- Bottom plate of the bracket from which a floor squeegee hangs and swings 15° to either side.
- Datum: the vertical swing axis. A 16 mm shoulder screw comes up from below; its M12 thread is 18 mm long and takes a 6 mm nut on top.
- A pressed 10 mm pin, 42 mm behind the axis, ends the swing. It reaches down into a slot in a 5 mm plate that turns 1 mm below.
- Above, an upright steel channel is welded on: 69 mm wide, from 27 mm ahead of the axis to 14 behind.
- Loads when the squeegee catches on a post: 1,000 N rearward at the axis, 1,800 N sideways on the stop pin.
- Wet and dirty; 300 a year.

The stop pin sets the thickness. The force meets it 3.5 mm below the plate, so the pin tries to lever itself out of its hole. In 8 mm of steel the peak pressure is 1,800 / 80 + 6 × 1,800 × 7.5 / (10 × 8²) = 149 MPa, under S235's 235. In 5 mm it would be about 295.

So the foot is 8 mm S235, laser-cut, with the pin's hole reamed to 9.98 mm for a press fit and the axis tapped M12. The nut on top locks the thread. It is welded to the channel and powder-coated with both holes masked, since powder would spoil the press fit and the thread.

The plate is 80 mm wide, which leaves about 5 mm beside the channel for a fillet weld. Behind the channel it tapers to a rounded nose that ends 14 mm past the pin's centre.

The part in CadQuery (millimetres):

```python
"""Carrier foot. The swing axis is x = y = 0, +y is the rear, and z = 0 is the floor, 64 below the plate."""

import cadquery as cq

STOP_HOLE = 9.98
THICK = 5
TOP_PLATE_Z = 50
TOP_PLATE_T = 8
SQUEEGEE_Z = TOP_PLATE_Z + TOP_PLATE_T
STOP_R = 42
FOOT_T = 8
FOOT_Z = SQUEEGEE_Z + THICK + 1

corners = [(40, -32), (40, 22), (15, STOP_R + 14)]

piece = (
    cq.Workplane("XY", origin=(0, 0, FOOT_Z))
    .polyline(corners + [(-x, y) for x, y in reversed(corners)])
    .close()
    .extrude(FOOT_T)
    .edges("|Z exc (<Y or >Y)")
    .fillet(10)
    .edges("|Z and <Y")
    .fillet(4)
    .edges("|Z and >Y")
    .fillet(8)
)

piece = (
    piece.faces(">Z")
    .workplane(origin=(0, 0, 0))
    .pushPoints([(0, 0)])
    .hole(12)
    .faces(">Z")
    .workplane(origin=(0, 0, 0))
    .pushPoints([(0, STOP_R)])
    .hole(STOP_HOLE)
)

result = piece
```
